Please design the gripping face of a vacuum head for bare circuit boards: 59 separate cups on a plastic backing, 2,000 faces a year.

Datum: centre of the backing's shoulder, 39.8 x 55 mm, Z toward the work. A spigot 38 x 53.4 mm rises 1.5 mm from it. Holes, 2.6 mm at its top and 3.4 mm at the bottom 4.45 mm below, stand in seven rows 5.5 mm apart in X, nine places 6 mm apart in Y, rows shifted -0.6 and +0.6 mm in turn from the first. A flat screen presses on their lower ends; no air may pass between cups there.

Places (±11, -17.4) and (±11, 18.6) hold flanged sleeves, 4.8 mm wide and 2.6 mm high on the spigot, under 4 x 1.6 mm screw heads. The sleeves must stay in when unscrewed.

Each cup seals on at least 3.5 mm, pulls 0.58 N, takes 1 N of push and follows 5 degrees of tilt. Lips up to z = 10.

Soft lips and separate airways call for one piece of rubber. I use silicone of 40 Shore A, compression moulded straight onto the primed backing, so it bonds as it cures.

Each cup stands 4 mm high on a 3.9 mm neck and flares to a 4.8 mm lip, which leaves room for a 3.5 mm seal. Neighbouring lips stay about 0.8 mm apart, so each can lean. The dish is 1.1 mm deep over a 1.3 mm bore.

Below, the cup runs on as a hollow cone that fills the backing's hole. Its foot stands 0.2 mm proud, and the screen presses it flat, which seals each cup from the next. The bond keeps the foot in place.

A 1 mm skirt caps the spigot. Round each screw, a pad 0.8 mm high leaves 1.2 mm of rubber over the sleeve's flange. The pad's 4 mm hole lets the head in and holds the 4.8 mm flange captive. The heads end 2.8 mm below the lips, clear of the board.

CAD program (CadQuery, mm):

```python
"""Cup tile."""

import cadquery as cq

BASE_H, PLATE_T = 13, 6
ROWS, CUPS_IN_ROW = 7, 9
ROW_PITCH, CUP_PITCH, STAGGER = 5.5, 6, 1.2
SCREW_ROWS, SCREW_CUPS = (1, 5), (1, 7)  # these places take a screw in place of a cup
TILE_L, TILE_W, TILE_T, TILE_R, TILE_EDGE_R = 40, 55.4, 4.5, 2, 0.8
CUP_H, LIP_D, NECK_D, CUP_BORE = 4, 4.8, 3.9, 1.3
LIP_FLAT, FLARE_H, DISH_DEPTH = 0.3, 1.2, 1.1
PAD_D, PAD_H, HEAD_SINK = 6.2, 0.8, 1.2  # each screw head lies sunk in a raised pad
SKIRT_H, SKIRT_T = 1.5, 1  # the tile caps a spigot of the backing
ROOT_D, FOOT_D = 2.6, 3.4  # each cup runs on through the backing as a cone that is bonded into its hole
FOOT_H = 0.2  # the cone's foot stands proud; the screen presses it flat, which seals each cup from the next
BACKING_T = 4.5
DRAFT = 1
SCREEN_T = 0.05  # etched sheet under the feet, holes 0.1 at 0.2 pitch: 58 to a cup, and no way sideways
FOIL_T = 0.1
GASKET_T, GASKET_SQUEEZE = 1, 0.3  # two firm closed-cell sheets under the screen, with a foil between them, squeezed to 140 kPa, well over the vacuum
PAN_D = 4
FLANGE_D, SLEEVE_SEAT = 4.8, 0.5  # the flange holds the backing down and lies captive under the pad, the foot stands in the plate
AIR_D = 1.6
PORT_Z = BASE_H / 2
HEX_CORNERS = 16.6
BASE_Z = HEX_CORNERS / 2 - PORT_Z  # height of the vacuum head's back, over its hose fitting's lowest corner; it cancels out of the tile's sizes
PLATE_Z = BASE_Z + BASE_H
PLATE_TOP = PLATE_Z + PLATE_T
TILE_Z = PLATE_TOP + BACKING_T
HEAD_Z = TILE_Z + TILE_T + PAD_H - HEAD_SINK
BACKING_H = BACKING_T + SKIRT_H
SLEEVE_L = HEAD_Z - PLATE_TOP + SLEEVE_SEAT
FLANGE_T = SLEEVE_L - SLEEVE_SEAT - BACKING_H
FOIL_Z = GASKET_T - GASKET_SQUEEZE  # over the plate
SCREEN_Z = 2 * FOIL_Z + FOIL_T
RECESS_DEPTH = SCREEN_Z + SCREEN_T


def site(row, cup):
    """A place in the pattern, from the middle of the tile."""
    return (row - (ROWS - 1) / 2) * ROW_PITCH, (cup - (CUPS_IN_ROW - 1) / 2) * CUP_PITCH + (row % 2 - 0.5) * STAGGER


SCREWS = [site(row, cup) for row in SCREW_ROWS for cup in SCREW_CUPS]
CUPS = [site(row, cup) for row in range(ROWS) for cup in range(CUPS_IN_ROW) if site(row, cup) not in SCREWS]


def turned(*profile):
    """A solid of revolution about Z from (radius, z) corners."""
    return cq.Workplane("XZ").polyline(profile).close().revolve(360, (0, 0, 0), (0, 1, 0))


def spigot_outline():
    return cq.Sketch().rect(TILE_L - 2 * SKIRT_T, TILE_W - 2 * SKIRT_T).vertices().fillet(TILE_R - SKIRT_T)


def make_cup():
    """One cup, standing on z = 0."""
    lip, neck = LIP_D / 2, NECK_D / 2
    return (
        cq.Workplane("XZ")
        .moveTo(lip, CUP_H - LIP_FLAT)
        .lineTo(lip, CUP_H)
        .lineTo(lip - LIP_FLAT, CUP_H)
        .lineTo(CUP_BORE / 2, CUP_H - DISH_DEPTH)
        .lineTo(CUP_BORE / 2, 0)
        .lineTo(neck, 0)
        .lineTo(neck, CUP_H - FLARE_H)
        .tangentArcPoint((lip - neck, FLARE_H - LIP_FLAT))
        .close()
        .revolve(360, (0, 0, 0), (0, 1, 0))
    )


def cup_root():
    """The hollow cone of silicone that fills the backing's hole under a cup, with its sealing foot."""
    floor = RECESS_DEPTH - BACKING_T
    return turned((CUP_BORE / 2, SKIRT_H), (ROOT_D / 2, SKIRT_H), (FOOT_D / 2, floor), (FOOT_D / 2 - FOOT_H, floor - FOOT_H), (AIR_D / 2, floor - FOOT_H))


def placed(body, places, z=0):
    """Copies of a body at places in the pattern, at height z."""
    return cq.Workplane("XY", origin=(0, 0, z)).pushPoints(places).eachpoint(lambda loc: body.val().moved(loc))


cup, root = make_cup(), cup_root()
pad = turned((0, 0), (PAD_D / 2, 0), (PAD_D / 2 - PAD_H / 4, PAD_H), (0, PAD_H))

tile = (
    cq.Workplane("XY")
    .rect(TILE_L, TILE_W)
    .extrude(TILE_T)
    .edges("|Z")
    .fillet(TILE_R)
    .faces(">Z")
    .edges()
    .fillet(TILE_EDGE_R)
    .cut(cq.Workplane("XY").placeSketch(spigot_outline()).extrude(SKIRT_H, taper=DRAFT))
    .cut(cq.Workplane("XY").pushPoints(CUPS).circle(CUP_BORE / 2).extrude(TILE_T))
    .union(placed(cup, CUPS, TILE_T))
    .union(placed(root, CUPS))
    .union(placed(pad, SCREWS, TILE_T))
    .cut(cq.Workplane("XY").pushPoints(SCREWS).circle(PAN_D / 2).extrude(TILE_T + PAD_H))
    .cut(cq.Workplane("XY", origin=(0, 0, SKIRT_H)).pushPoints(SCREWS).circle(FLANGE_D / 2).extrude(FLANGE_T))
)

result = tile
```
